Last wheel of a toy's gearbox; it turns the crankshaft that drives both legs.

Axial places count from the face of the shaft's 2.9 mm collar, against which the wheel sits.

- Shaft: steel, 2.5 mm, with a rolled knurl from 0 to 6.7 mm.
- Mate: an acetal pinion with 9 teeth, module 0.5, 20 degrees, profile shift +0.5, from -0.2 to 6.7 mm, on a shaft 11.2 mm away.
- Ratio 4:1, slowing to 26 rpm.
- Torque: 0.03 N m in walking, 0.28 N m when the toy is held and the motor stalls.
- Housing: side wall at 7.1 mm, which limits the shaft's end play; other walls at least 9.6 mm from the axis.
- Greased, 10 to 35 °C.
- It should catch the eye through a milky case.
- 20,000 a year.

The ratio asks for 36 teeth. The pinion's +0.5 shift is matched by -0.5 here, which leaves the normal distance at 11.25 mm; the shafts are set 0.05 mm closer, because the load parts them by their play. The tips then reach 9.25 mm, inside the 9.6 mm that the walls leave.

At stall the teeth carry 0.28 N m / 9 mm = 31 N. I use the whole 6.7 mm of face, which brings them to 31 / (6.7 × 0.5 × 0.3) = 31 MPa. Nylon takes that, runs well against the acetal pinion and can be coloured red.

A solid disc this thick would sink and go out of round. So one side is hollowed, leaving a 1.8 mm web, a rim about 1.5 mm thick under the teeth and a 6.4 mm hub. The hub grips the knurl with 280 / 1.25 = 224 N spread over 53 mm², about 4 MPa. It stands 0.2 mm proud of the teeth, so that only the hub can rub on the housing, with 0.2 mm of play. A chamfer leads the shaft in.

The part in build123d (millimetres):

```python
"""Output gear. z runs along the shaft from the gearbox's centre plane; the face of the shaft's collar, the brief's zero, is at z = 1.1."""

from functools import cache
from math import acos, cos, degrees, radians, sin, tan
from build123d import *

MODULE, PRESSURE_ANGLE, BACKLASH = 0.5, 20, 0.05
WHEEL_TEETH = 36
SHIFT = 0.5
OUTPUT_FACES = (1.1, 7.8)
KNURL_GRIP = 0.015  # the rolled knurls stand 0.1 proud and bite so far; they are drawn smooth
OUTPUT_HUB_D, OUTPUT_HUB_END, OUTPUT_RIM_D, OUTPUT_WEB = 6.4, 8, 13.4, 1.8
SHAFT_D = 2.5
DRAFT = 1
LEAD_IN = 0.3


def turned(point, angle):
    a = radians(angle)
    return point[0] * cos(a) - point[1] * sin(a), point[0] * sin(a) + point[1] * cos(a)


def post(x, y, d, z0, z1, draft=DRAFT):
    """A drafted round post that is d across at z0 and narrows toward z1."""
    high = abs(z1 - z0)
    return Solid.make_cone(d / 2, d / 2 - high * tan(radians(draft)), high, Plane((x, y, z0), z_dir=(0, 0, z1 - z0))) if draft else Solid.make_cylinder(d / 2, high, Plane((x, y, min(z0, z1))))


def lead_in(x, y, d, z, into):
    """The chamfer at the mouth of a bore that goes up (1) or down (-1) from z."""
    return post(x, y, d + 2 * LEAD_IN, z, z + into * (LEAD_IN + 0.5), 45)


@cache
def teeth(count, shift):
    """Involute teeth, the first along +x; a pinion's tips are shortened so that they keep a land."""
    pitch_r, pressure = MODULE * count / 2, radians(PRESSURE_ANGLE)
    base_r, root_r, tip_r = pitch_r * cos(pressure), pitch_r + MODULE * (shift - 1.2), pitch_r + MODULE * (shift + (0.8 if shift > 0 else 1))
    thick = MODULE * (radians(90) + 2 * shift * tan(pressure)) - BACKLASH

    def half_angle(r):
        roll = acos(min(base_r / r, 1))
        return degrees(thick / 2 / pitch_r + tan(pressure) - pressure - tan(roll) + roll)

    start_r = max(base_r, root_r + 0.05)
    flank = [(r, half_angle(r)) for r in (start_r, (start_r + tip_r) / 2, tip_r)]
    foot = half_angle(start_r) + degrees(0.03 / root_r)
    at = lambda r, angle: Vector(turned((r, 0), angle))
    rise, fall = [at(r, -a) for r, a in flank], [at(r, a) for r, a in reversed(flank)]
    tooth = [Edge.make_line(at(root_r, -foot), rise[0]), Edge.make_three_point_arc(*rise), Edge.make_line(rise[-1], fall[0]), Edge.make_three_point_arc(*fall),
             Edge.make_line(fall[-1], at(root_r, foot)), Edge.make_line(at(root_r, foot), at(root_r, 360 / count - foot))]
    with BuildSketch(mode=Mode.PRIVATE) as wheel:
        add(Face(Wire([edge.rotate(Axis.Z, k * 360 / count) for k in range(count) for edge in tooth])))
    return wheel.sketch


def spur(count, shift, z0, z1):
    return extrude(teeth(count, shift).moved(Pos(0, 0, z0)), amount=z1 - z0, mode=Mode.PRIVATE)


def knurl_seat(d, mouth, end):
    """A bore for a knurled shaft, with a lead-in that leaves the shaft's collar a face to stop on."""
    return post(0, 0, d - KNURL_GRIP, mouth, end, 0) + lead_in(0, 0, d - LEAD_IN, mouth, 1 if end > mouth else -1)


with BuildPart() as gear:
    add(spur(WHEEL_TEETH, -SHIFT, *OUTPUT_FACES))
    add(post(0, 0, OUTPUT_RIM_D, OUTPUT_FACES[1], OUTPUT_FACES[0] + OUTPUT_WEB), mode=Mode.SUBTRACT)
    add(post(0, 0, OUTPUT_HUB_D, OUTPUT_FACES[0], OUTPUT_HUB_END))
    add(knurl_seat(SHAFT_D, OUTPUT_FACES[0], OUTPUT_HUB_END), mode=Mode.SUBTRACT)

result = gear.part
```
